Roof and both outer walls of a sixteen-port transceiver cage; it carries the other pieces. Datum: roof's outer face (z toward board), mouth plane (y rearward), mid-width (x). Millimetres.

- Wall inner faces: x ±56.875. Board: z 25.5, plated 1.05 holes under each wall at y 11.3 to 43.3, every 8.
- Seven partitions, pitch 14.25: roof tabs 0.25 x 1.2, y 10.1, 31.8, 51.8.
- Latch plates: side tabs 0.3 x 1.70, z 9.35 and 15.9; y 10.9, 25.3 (+x), 14.6, 29 (-x). Each pulls 22.5 N forward. Ears at the mouth, 0.3 thick and 3 high about z 12.625, reach x ±56.975.
- Bottom plate: z 25 to 25.25 under the walls, y 0 to 48.2; from y 8 it bends round them toward the roof, inside radius 0.25. Catches 1.2 wide, z 22.2 to 23.8, y 11.3, 23.3, 39.3.
- Rear cover: catches 1.2 wide, y 60.1 to 61.7; roof x 0, ±23.7, ±47.4; sides z 5.5, 18.5.
- End housings hang by grooves 1.2 high and 1.1 deep: z 4.25 to y 52.5, z 8.05 to y 59 (-x); swapped on +x.
- Grounded bezel: cut-out 115 x 26, centred z 12.625, at y 5.7.

Air passes through. 60,000 yearly.

The bezel leaves little room outside the walls, so I use 0.25 mm sheet. The body is then 114.25 wide, 0.375 clear on each side. Nickel silver makes contact bare and is springy enough for fingers. A progressive die pierces and forms it, and folds the sides last.

Three fingers a column on the roof and six on each side stand 0.55 proud, so a centred bezel presses them in by 0.175.

The slits for the latch tabs are 1.62 long, 0.08 shorter than the tabs, which makes a tight, grounded joint. At 22.5 N a tab bears on 0.3 x 0.25 mm², or 300 MPa. Catches get windows of 1.5 x 1.7.

Two ledges, 3.5 wide, are bent inward from each side to enter the end housings' grooves. Five needle-eye pins a side, about 1.2 wide, grip the 1.05 holes without solder. Round vents of 2 mm let air through roof and sides.

The part in FreeCAD (millimetres):

```python
"""Shell."""

import FreeCAD as App
import Part
from FreeCAD import Vector
from math import cos, tan

T = 0.25
BEND_R = 0.25
PLAY = 0.05
LATCH_T = 0.3  # sheet of the latch plates
KERF = 0.25  # gap punched round a lanced tab
COLUMNS, PITCH, PORT_H = 8, 14.25, 8.95  # SFP port, SFF-8432: 14 x 8.95
HEIGHT, DEPTH = 25.25, 63
MID = HEIGHT / 2
WALL_X, WALL_END = COLUMNS * PITCH / 2, DEPTH - T - BEND_R
LEG_Z = MID - PORT_H - T - LATCH_T / 2  # from MID to each leg of a latch plate
COLUMN_X = [(i - (COLUMNS - 1) / 2) * PITCH for i in range(COLUMNS)]
PARTITION_X = [x + PITCH / 2 for x in COLUMN_X[:-1]]
TRIO = (-4, 0, 4)  # vents and fingers across a column
VENT_D, VENT_Y, VENT_PITCH = 2, 11.6, 9.1
ROOF_VENTS = [(TRIO[0], 0.5, 4.5), (TRIO[1], 0, 5), (TRIO[2], 0.5, 4.5)]
VENT_Z = (2.8, 6.75, MID, 18.5, 21)
SIDE_VENTS = {-1: [(0, 3), (0.5, 3.5), (0, 5), (1, 5), (0.5, 4.5)], 1: [(0, 4), (0.5, 3.5), (0, 5), (1, 4), (0.5, 4.5)]}
FINGER_W, FINGER_Y, FINGER_WINDOW, FINGER_R = 1.4, 0.8, 6.2, 1.5
FINGER_PATH = [(0, 0), (0.45, 0), (5.05, 0.58), (5.85, 0.33)]
FINGER_Z = [MID + side * z for side in (-1, 1) for z in (1.75, 6.1, 10.05)]
CAGE_PIN = (2.8, 0.7, 1.2, 0.6)
PIN_Y = [11.3 + 8 * i for i in range(5)]
ROOT = 0.55  # from a window's end to the middle of the tab that is bent square out of it
FOLD_SLIT = 0.45
ROOF_TABS, ROOF_TAB_W = (10.1, 31.8, 51.8), 1.2
CATCH = (1.5, 1.7)  # window of the shell for a flange's locking tab
FLOOR_END = 48.2
SKIRT_Y = 8
LOBE_Y = (11.3, 23.3, 39.3)
LOBE_LOCK_Z = 22.2
LAP_LOCK_Y, LAP_LOCK_X, LAP_LOCK_Z = 60.1, [23.7 * i for i in range(-2, 3)], (5.5, 18.5)
LEDGE_Y, LEDGE_Z, LEDGE_WINDOW = (50.7, 57.2), (3.4, 7.2), (4, 1.9)
LEDGE_W, LEDGE_REACH = LEDGE_WINDOW[0] - 2 * KERF, 1.2  # ledges bent in from these windows carry a housing
LATCH_TABS, LATCH_TAB, LATCH_GRIP = {1: (10.9, 25.3), -1: (14.6, 29)}, (0.65, 1.7), 0.08  # a tab is so much longer than its slit
EAR_H = 3


def bent(path, width, radius=BEND_R):
    """A strip whose middle follows the path, with the inside radius (or one for each corner)."""
    radii = radius if isinstance(radius, list) else [radius] * (len(path) - 2)

    def beside(point, along):
        return point + Vector(0, -along.z, along.y) * (T / 2)

    strip = []
    # up one face of the sheet and back down the other
    for way, bends in ((path, radii), (path[::-1], radii[::-1])):
        start, *points = [Vector(-width / 2, *p) for p in way]
        out = (points[0] - start).normalize()
        at = beside(start, out)
        strip.append(Part.LineSegment(beside(start, out * -1), at))
        for corner, after, r in zip(points, points[1:], bends):
            into, out = out, (after - corner).normalize()
            half = into.getAngle(out) / 2
            setback = (r + T / 2) * tan(half)
            centre = corner + (out - into).normalize() * ((r + T / 2) / cos(half))
            first = beside(corner - into * setback, into)
            last = beside(corner + out * setback, out)
            crown = centre + (corner - centre).normalize() * (first - centre).Length
            strip += [Part.LineSegment(at, first), Part.Arc(first, crown, last)]
            at = last
        strip.append(Part.LineSegment(at, beside(points[-1], out)))
    wire = Part.Wire([piece.toShape() for piece in strip])
    return Part.Face(wire).extrude(Vector(width, 0, 0))


def on(origin, along, out):
    """A tab's place on a sheet: the tab's own y points along, and its z out."""
    along, out = Vector(*along), Vector(*out)
    return App.Placement(Vector(*origin), App.Rotation(along.cross(out), along, out, "ZYX"))


def copies(part, places):
    parts = []
    for place in places:
        placed = part.copy()
        placed.Placement = place
        parts.append(placed)
    return parts


def windows(size, places):
    width, length = size
    return copies(Part.makeBox(width, length, T, Vector(-width / 2, 0, -T / 2)), places)


def lance(body, tab, window, places):
    """Opens a window at each place of the body, and roots the tab at its end."""
    return body.cut(windows(window, places)).fuse(copies(tab, places))


def fingers(body, places):
    tab = bent(FINGER_PATH, FINGER_W, [BEND_R, FINGER_R])
    return lance(body, tab, (FINGER_W + 2 * KERF, FINGER_WINDOW), places)


LOBE_LOCKS = [on((side * WALL_X, y, LOBE_LOCK_Z), (0, 0, 1), (-side, 0, 0)) for side in (-1, 1) for y in LOBE_Y]
SIDE_LOCKS = [on((side * WALL_X, LAP_LOCK_Y, z), (0, 1, 0), (-side, 0, 0)) for side in (-1, 1) for z in LAP_LOCK_Z]
ROOF_LOCKS = [on((x, LAP_LOCK_Y, T / 2), (0, 1, 0), (0, 0, 1)) for x in LAP_LOCK_X]


def ledge_places(toward):
    """(y, z) of the two ledges that point toward +x or -x; the two sets cross, so that a partition has room for both."""
    return list(zip(LEDGE_Y, LEDGE_Z[::toward]))


def ledges(body, x, toward):
    tab = bent([(0, 0), (ROOT, 0), (ROOT, LEDGE_REACH)], LEDGE_W)
    return lance(body, tab, LEDGE_WINDOW, [on((x, y, z), (0, 0, 1), (toward, 0, 0)) for y, z in ledge_places(toward)])


def vent_row(first, last):
    return [VENT_Y + (first + i) * VENT_PITCH for i in range(int(last - first) + 1)]


def needle_pin(length, neck, width, eye, stem=0):
    """A needle-eye pin that stands on z = 0, with a stem below. The eye runs on past all that is wider than the hole."""
    foot, belly, tip = 0.2 * length, 0.52 * length, 0.2 * neck

    def at(y, z):
        return Vector(-T / 2, y, z)

    outline = [
        Part.LineSegment(at(neck / 2, -stem), at(neck / 2, foot)),
        Part.Arc(at(neck / 2, foot), at(width / 2, belly), at(tip, length)),
        Part.LineSegment(at(tip, length), at(-tip, length)),
        Part.Arc(at(-tip, length), at(-width / 2, belly), at(-neck / 2, foot)),
        Part.LineSegment(at(-neck / 2, foot), at(-neck / 2, -stem)),
        Part.LineSegment(at(-neck / 2, -stem), at(neck / 2, -stem)),
    ]
    pin = Part.Face(Part.Wire([piece.toShape() for piece in outline])).extrude(Vector(T, 0, 0))
    ellipse = Part.Ellipse(Vector(0, 0, 2 * belly - foot), Vector(0, eye / 2, belly), Vector(0, 0, belly))
    hole = Part.Face(Part.Wire([ellipse.toShape()]))
    return pin.cut([hole.extrude(Vector(way * T / 2, 0, 0)) for way in (-1, 1)])


def side_wall(x, foot, end, vents, side, relief):
    """A side, with slits for the tabs on this side of a latch plate."""
    edge = HEIGHT - T
    corners = [
        (0, foot), (end, foot), (end, HEIGHT), (FLOOR_END + PLAY, HEIGHT),
        (FLOOR_END + PLAY, edge - relief), (SKIRT_Y - KERF, edge - relief), (SKIRT_Y - KERF, edge), (0, edge),
    ]
    outline = Part.makePolygon([Vector(x - T / 2, y, z) for y, z in corners + corners[:1]])
    wall = Part.Face(outline).extrude(Vector(T, 0, 0))
    pin = needle_pin(*CAGE_PIN, stem=T + relief)
    wall = wall.fuse(copies(pin, [App.Placement(Vector(x, y, HEIGHT), App.Rotation()) for y in PIN_Y]))

    def slot(y, z, length, height):
        return Part.makeBox(2 * T, length, height, Vector(x - T, y - length / 2, z - height / 2))

    openings = [
        Part.makeCylinder(VENT_D / 2, 2 * T, Vector(x - T, y, z), Vector(1, 0, 0))
        for z, row in zip(VENT_Z, vents)
        for y in vent_row(*row)
    ]
    openings += [
        slot(y, MID + leg * LEG_Z, LATCH_TAB[1] - LATCH_GRIP, LATCH_T + PLAY)
        for y in LATCH_TABS[side]
        for leg in (-1, 1)
    ]
    openings.append(slot(0, MID, 2 * (LATCH_T + PLAY), EAR_H + 2 * PLAY))
    return wall.cut(openings)


foot = T + BEND_R + T
shell = bent([(-WALL_X, foot), (-WALL_X, T / 2), (WALL_X, T / 2), (WALL_X, foot)], WALL_END)
shell.Placement = on((0, WALL_END / 2, 0), (1, 0, 0), (0, 0, 1))
roof_openings = [
    Part.makeCylinder(VENT_D / 2, T, Vector(x + dx, y, 0))
    for x in COLUMN_X
    for dx, *row in ROOF_VENTS
    for y in vent_row(*row)
]
slit_w = ROOF_TAB_W + 2 * PLAY
roof_openings += [
    Part.makeBox(FOLD_SLIT, slit_w, T, Vector(x - FOLD_SLIT / 2, y - slit_w / 2, 0))
    for x in PARTITION_X
    for y in ROOF_TABS
]
shell = shell.cut(roof_openings)
shell = fingers(shell, [on((x + dx, FINGER_Y, T / 2), (0, 1, 0), (0, 0, -1)) for x in COLUMN_X for dx in TRIO])
for side in (-1, 1):
    x, out = side * WALL_X, (side, 0, 0)
    shell = shell.fuse(side_wall(x, foot, WALL_END, SIDE_VENTS[side], side, relief=BEND_R))
    shell = fingers(shell, [on((x, FINGER_Y, z), (0, 1, 0), out) for z in FINGER_Z])
    shell = ledges(shell, x, -side)
shell = shell.cut(windows(CATCH, LOBE_LOCKS + SIDE_LOCKS + ROOF_LOCKS))

result = shell.removeSplitter()
Part.show(result)
```
